A toy drone's rear arm is a channel, open below, with a motor lying in it and a gear pod at its end. Design the cover that closes it. Datum: the rotor's axis, z up, x outward along the arm.

- The arm's rim lies at z 1, rising to z 2 between x -45 and -47. The channel is 7.8 mm wide inside, 6.6 inboard of x -30. The pod is 18.2 across, 16.2 inside.
- Bosses with 1.1 mm pilots end at z 1 at (-8.4, ±6.2) and at z 2.4 at (-40, 0). They take 1.4 x 5 mm tapping screws with pan heads, 2.7 across and 1.2 high.
- The motor, 7 mm across, lies from x -9 to -29 with its axis at z 5.8. Three saddles above it, at x -13.75, -19.25 and -26, need a counterpart.
- A foam pad, 5 mm along the arm, 3 across and 1.5 thick, is stuck to the cover under the motor, centred at x -22.6.
- The motor gives off 1.2 W in hover. Rotor wash enters through the roof above it and must get out.
- The gear's rim, 15.5 across, reaches down to z 2.5; its hub, 3.8 across, and the shaft reach z 1.5.
- Leads leave inboard of x -61.
- In a hard landing the pod may touch the ground.
- 600,000 a year, for left and right arms.

One cover has to fit both hands of arm, so it is symmetrical about the arm's centre line. At 600,000 a year it is injection moulded in ABS, like the arm that it closes.

The plate is 1.2 mm thick, and 1.4 along its middle from x -9 to -44.5, where it stands 0.2 mm into the channel. It climbs with the rim and ends at x -61, clear of the leads. A lip with 0.15 mm of play centres it in the pod and stops at z 1.9, below the gear's rim.

Three saddles stand directly under the arm's own and are cut 0.02 mm tight on the motor's radius, so the screws clamp the motor. Moulding scatter can use up those 0.02 mm, so the foam pad, squeezed from 1.5 to 1.1 mm between plate and motor, keeps pressing the motor into the arm's saddles. Four slots between them let the wash out past the motor.

Three screws close the channel into a box. The inboard one sits in a well, with its head sunk. The two at the pod stand proud by about 1.2 mm, so a small cone beyond the rotor's axis reaches 1.8 mm below the plate and meets the ground before they do.

CAD program (CadQuery, mm):

```python
"""Rear cover."""

import math
import cadquery as cq

WALL = 1.0
RIB_DRAFT = 0.6
PRESS = 0.04
PASS_D = 1.6
HEAD_ROOM_D = 3.3
BOSS_D = 3.6
ARM_HALF = 4.9
ROOT_WALL = 1.6
TONGUE_Z = (2, 9)
UNDER_STEP_X = (-45, -47)
POD_R = 9.1
VENTS, VENT_Y, VENT_WIDTH = ((-11.5, 3), (-16.5, 4), (-22, 4)), 2.6, 1.8
LUG = (-8.4, 6.2)
ROOT_SCREW_X, ROOT_SCREW_Z, COVER_END_X, COVER_THICK = -40, (1.2, 2.4), -61, 1.2
MOTOR_D = 7
MOTOR_LENGTH = 20
MOTOR_X = -9
MOTOR_Z = 5.8
SADDLES_X = (-13.75, -19.25, -26)


def peg(x, y, d, z0, z1, draft=RIB_DRAFT):
    """A boss or core pin, d across at z0, that narrows toward z1."""
    height = abs(z1 - z0)
    end_r = d / 2 - height * math.tan(math.radians(draft))
    return cq.Workplane(obj=cq.Solid.makeCone(d / 2, end_r, height, cq.Vector(x, y, z0), cq.Vector(0, 0, z1 - z0)))


def cover_profile(z0, z1):
    """Side view of the cover between two levels of its plate; it climbs with the arm's rim."""
    rise = TONGUE_Z[0]
    return [(MOTOR_X, z0), (MOTOR_X, z1), (UNDER_STEP_X[0] + 0.4 * z1, z1), (UNDER_STEP_X[1] - 1 + 0.4 * z1, z1 + rise),
            (COVER_END_X, z1 + rise), (COVER_END_X, z0 + rise), (UNDER_STEP_X[1] - 1, z0 + rise), (UNDER_STEP_X[0], z0)]


inner = ARM_HALF - ROOT_WALL - 0.15
lugs = [(LUG[0], LUG[1]), (LUG[0], -LUG[1])]
plate_z = WALL - COVER_THICK

cover = (
    cq.Workplane("XY", origin=(0, 0, plate_z))
    .circle(POD_R)
    .extrude(COVER_THICK)
    .union(cq.Workplane("XY", origin=(0, 0, plate_z)).pushPoints(lugs).circle(BOSS_D / 2 + 0.1).extrude(COVER_THICK))
    .union(
        cq.Workplane("XY", origin=(UNDER_STEP_X[0] + 0.5, 0, plate_z))
        .box(-UNDER_STEP_X[0] - 0.5, 2 * ARM_HALF, COVER_THICK, centered=(False, True, False))
    )
    .union(cq.Workplane("XZ").polyline(cover_profile(0, COVER_THICK)).close().extrude(inner, both=True))
)

# lip that centres it in the pod, two ribs that end at the motor's last saddle, and the well for the third screw
lip = cq.Workplane("XY", origin=(0, 0, WALL)).circle(POD_R - WALL - 0.15).circle(POD_R - 2 * WALL - 0.3).extrude(0.9)
ribs = (
    cq.Workplane("XY", origin=(ROOT_SCREW_X, 0, WALL))
    .rarray(1, 2 * inner - 1.1, 1, 2)
    .box(SADDLES_X[-1] - ROOT_SCREW_X, 1.1, ROOT_SCREW_Z[1] - WALL, centered=(False, True, False))
)
well = cq.Workplane("XY", origin=(ROOT_SCREW_X, 0, 0)).circle(HEAD_ROOM_D / 2 + 1.2).extrude(ROOT_SCREW_Z[1])
cover = cover.union(lip).union(ribs).union(well)

# a counterbore up to the head's seat, and the clearance hole beyond it
cover = (
    cover
    .cut(peg(ROOT_SCREW_X, 0, HEAD_ROOM_D, ROOT_SCREW_Z[0], -1, -RIB_DRAFT))
    .cut(peg(ROOT_SCREW_X, 0, PASS_D + 0.06, ROOT_SCREW_Z[0], ROOT_SCREW_Z[1]))
    .cut(cq.Workplane("XY", origin=(0, 0, -1)).pushPoints(lugs).circle(PASS_D / 2).extrude(WALL + 1))
)

# saddles that clamp the motor against the arm's, and slots that let the rotor's wash out past it
motor_seat = (
    cq.Workplane("YZ", origin=(MOTOR_X, 0, MOTOR_Z))
    .circle((MOTOR_D - PRESS) / 2)
    .extrude(-MOTOR_LENGTH)
)
saddles = (
    cq.Workplane("XY", origin=(0, 0, WALL))
    .pushPoints([(x, 0) for x in SADDLES_X])
    .box(1.2, 2 * inner, MOTOR_Z - 2.8 - WALL, centered=(True, True, False))
    .cut(motor_seat)
)
cover = cover.union(saddles)
for x, length in VENTS[1:]:
    cover = cover.cut(
        cq.Workplane("XY", origin=(x, 0, -1))
        .rarray(1, 2 * VENT_Y, 1, 2)
        .rect(length, VENT_WIDTH)
        .extrude(3)
        .edges("|Z")
        .fillet(0.7)
    )

cover = cover.union(peg(5, 0, 2.6, 0, -2, 15))  # bumper

result = cover
```
